Please draw the left side wall of the wheel cradle on our aircraft tug. It hangs the rear of the cradle on a cross beam and takes the gate's latch. 20 a year, outdoors.

Zero is the front face of the cross beam, at the top of the sill plate on which the wall stands. The beam's end butts against the wall's inner face from 0 to 135 mm. A rail lies on top, its underside at 290 mm. Half the nose load, 49 kN, acts up to 720 mm behind the beam.

The latch hook turns on a 40 mm pin at 990 mm back and 65 mm up, which pulls rearward with up to 47 kN; two cheek plates share it, one on the outer face and one beyond the hook. The gate's post passes behind the wall, its front at 1,130 mm.

Outside sits a junction box, its two M6 screws 166 mm apart around a point 290 mm back and 215 mm up. A 5 mm lamp lead has to reach the inside near 165 mm back, at the same height.

The wall works as a cantilever: 49 kN × 0.72 m = 35 kNm at the cross beam. A 20 mm plate, 290 mm high, bears that alone with 35.3 × 10⁶ / (20 × 290² / 6) = 126 MPa, and sill and rail add to it. So it is plain S355 plate, laser-cut, welded and zinc-plated.

It is 1,105 mm long and ends 25 mm ahead of the gate's post.

The latch pin's 40 mm hole is cut 2 mm under and bored to H7 after welding, in one line with the cheeks' holes, because the pin has to line up through wall and cheeks and welding shifts them. The program shows the finished size. Three 7 mm holes, 100 mm around it, hold the plate for boring and locate it in the welding jig.

Two M6 threads for the junction box are tapped straight into the plate. A 30 mm hole takes a grommet for the lamp lead.

CAD program (CadQuery, mm):

```python
"""Latch wall. x runs back from the tug's nose and y up from the ground, so the brief's zero is at x = 1930, y = 185; z = 0 is the inner face."""

import math
import cadquery as cq

SIDES = (1, -1)
PLATE = 20
HEAVY = 25
TOOLING = 7  # holes that hold a wide plate down for boring and locate it in the welding jig
TOP = 500
GROMMET = 30
CRADLE_Y = (1930, 3035)
CRADLE_BOTTOM = 165
SILL_TOP, RAIL_UNDER = CRADLE_BOTTOM + PLATE, TOP - HEAVY
JUNCTION_AT, STOP_WAY = (2220, 400), (2095, 400)
GATE_Z = 250
LATCH_Y = 2920
LATCH_PIN = 40
UNIT_EAR = 16
JUNCTION = (150, 80, 60)


def polar(length, angle, start=(0, 0)):
    return (start[0] + length * math.cos(math.radians(angle)), start[1] + length * math.sin(math.radians(angle)))


def shifted(points, by):
    return [(x + by[0], y + by[1]) for x, y in points]


def unit_holes(size):
    """A case's screw holes: one in each ear, or two in a long one."""
    rows = (12 - size[1] / 2, size[1] / 2 - 12) if size[1] > 150 else (0,)
    return [(s * (size[0] + UNIT_EAR) / 2, y) for s in SIDES for y in rows]


result = (
    cq.Workplane("XY")
    .moveTo(CRADLE_Y[0], SILL_TOP)
    .rect(CRADLE_Y[1] - CRADLE_Y[0], RAIL_UNDER - SILL_TOP, centered=False)
    .pushPoints(shifted(unit_holes(JUNCTION), JUNCTION_AT))
    .circle(6 / 2)
    .pushPoints([(LATCH_Y, GATE_Z)])
    .circle(LATCH_PIN / 2)
    .pushPoints([STOP_WAY])
    .circle(GROMMET / 2)
    .pushPoints([polar(100, angle, (LATCH_Y, GATE_Z)) for angle in (50, 115, 180)])
    .circle(TOOLING / 2)
    .extrude(PLATE)
)
```
